Inside the top button of a pipette, a hub joins the button to the shaft of a push encoder. The thumb presses with 3.5 N. If it twists as well, the shaft mustn't turn; one click of the encoder takes 12 N mm.

Heights are from the shaft's upper end, on its axis.

- Shaft: 6 mm diameter, 4.5 mm across a flat 7 mm long.
- Button: acetal, 15.1 mm bore. A bead inside narrows it to 14.4 mm from −3.45 to −3.7 mm, with a lead-in on both sides. A 2 mm pip under its roof ends at +0.95 mm. It must snap on and turn freely.
- Spring: 12.5 mm outside, 11.5 mm inside, pushing up at −1.3 mm with 0.5 N.
- Wheel below: 9 mm boss, top at −4.9 mm. It stays put while the shaft drops 0.5 mm. Lifting it by hand must pull the hub off.

The yearly need is 5,000, for use at 15 to 40 °C.

Two fits decide this part: tight on the shaft, free in the button. PC-ABS is moulded to shape, and the acetal button slides easily on it.

The D-shaped bore is 3.9 mm deep and 0.04 mm tight. Three crush ribs on its round side keep the grip if the bore comes out wide; the force to pull the hub off is to be tested. The bore is closed by 0.95 mm of plastic, so the thumb's force goes straight into the shaft's end.

The button's pip bears on the flat top. With friction of 0.2 the drag of a central press is at most 3.5 × 0.2 × 1 mm = 0.7 N mm, far below the 12 N mm of a click.

Three tabs, about 3 mm wide, stand out to 15 mm diameter and catch the bead by 0.3 mm. Between them the flange is only 14.1 mm, so the button's skirt can bow inward there as it snaps over. The tabs also centre the spring, with 0.25 mm round it.

The barrel ends 1.0 mm above the wheel's boss, which leaves 0.5 mm at full press.

The part in build123d (millimetres):

```python
"""Button hub. It is pushed on the encoder's shaft like a knob and holds the wheel's spring down; lifting the wheel pulls it off.

Heights here are from the ends of the pipette's tips; the shaft's upper end is at z = 258.3."""

from build123d import *

KNOB_Z0, KNOB_CATCH_Z, KNOB_RIM_Z, KNOB_Z1, KNOB_RIM_D = 254.4, 255.1, 257, 259.25, 15  # the hub under the button
ENCODER_Z = 243.3
ENCODER_SHAFT_L = 15
SHAFT_END = ENCODER_Z + ENCODER_SHAFT_L
LOW = (Align.CENTER, Align.CENTER, Align.MIN)
CUT = Mode.SUBTRACT


def revolved(*points, rounds=()):
    """A body of revolution about Z from (radius, height) corners; rounds are (corner's number, radius)."""
    with BuildPart() as body:
        with BuildSketch(Plane.XZ) as section:
            Polygon(*points, align=None)
            for corner, radius in rounds:
                fillet(section.vertices().sort_by_distance(points[corner])[0], radius)
        revolve(axis=Axis.Z)
    return body.part


def peg(start, end, d0, d1=None):
    """A round boss or hole from start to end, tapering from d0 to d1."""
    way = Vector(end) - Vector(start)
    plane = Plane(start, z_dir=way)
    return Solid.make_cone(d0 / 2, d1 / 2, way.length, plane) if d1 else Solid.make_cylinder(d0 / 2, way.length, plane)


def d_bore(z0, z1, play):
    """The encoder's 6 mm shaft, 4.5 across its flat."""
    with BuildPart() as bore:
        with BuildSketch(Plane.XY.offset(z0)):
            Circle(3 + play / 2)
            with Locations((1.5 + play / 2, 0)):
                Rectangle(3, 8, align=(Align.MIN, Align.CENTER), mode=CUT)
        extrude(amount=z1 - z0)
    return bore.part


def make_ring(outer, inner, length):
    """A ring standing on z = 0; with no bore, a disc with chamfered edges."""
    with BuildPart() as ring:
        Cylinder(outer / 2, length, align=LOW)
        if inner:
            Cylinder(inner / 2, length, align=LOW, mode=CUT)
        else:
            chamfer(ring.edges().filter_by(GeomType.CIRCLE), 0.15)
    return ring.part


rim = KNOB_RIM_D / 2
with BuildPart() as hub:
    add(revolved((0, KNOB_Z0), (4.3, KNOB_Z0), (4.35, KNOB_RIM_Z), (rim - 0.45, KNOB_RIM_Z), (rim - 0.5, KNOB_RIM_Z + 1), (4, KNOB_RIM_Z + 1.1), (3.7, KNOB_Z1), (0, KNOB_Z1)))
    with PolarLocations(0, 3):  # tabs, between which the button's skirt can give
        add(Pos(0, 0, KNOB_CATCH_Z) * make_ring(KNOB_RIM_D, KNOB_RIM_D - 2, KNOB_RIM_Z + 0.9 - KNOB_CATCH_Z) & peg((rim, 0, KNOB_Z0), (rim, 0, KNOB_Z1), 3))
    add(d_bore(KNOB_Z0, SHAFT_END, -0.04), mode=CUT)
    with PolarLocations(0, 3, start_angle=110, angular_range=210):  # crush ribs keep the grip when the bore comes out wide
        add(peg((3.3, 0, KNOB_Z0), (3.3, 0, SHAFT_END), 0.7, 0.85))

result = hub.part
```
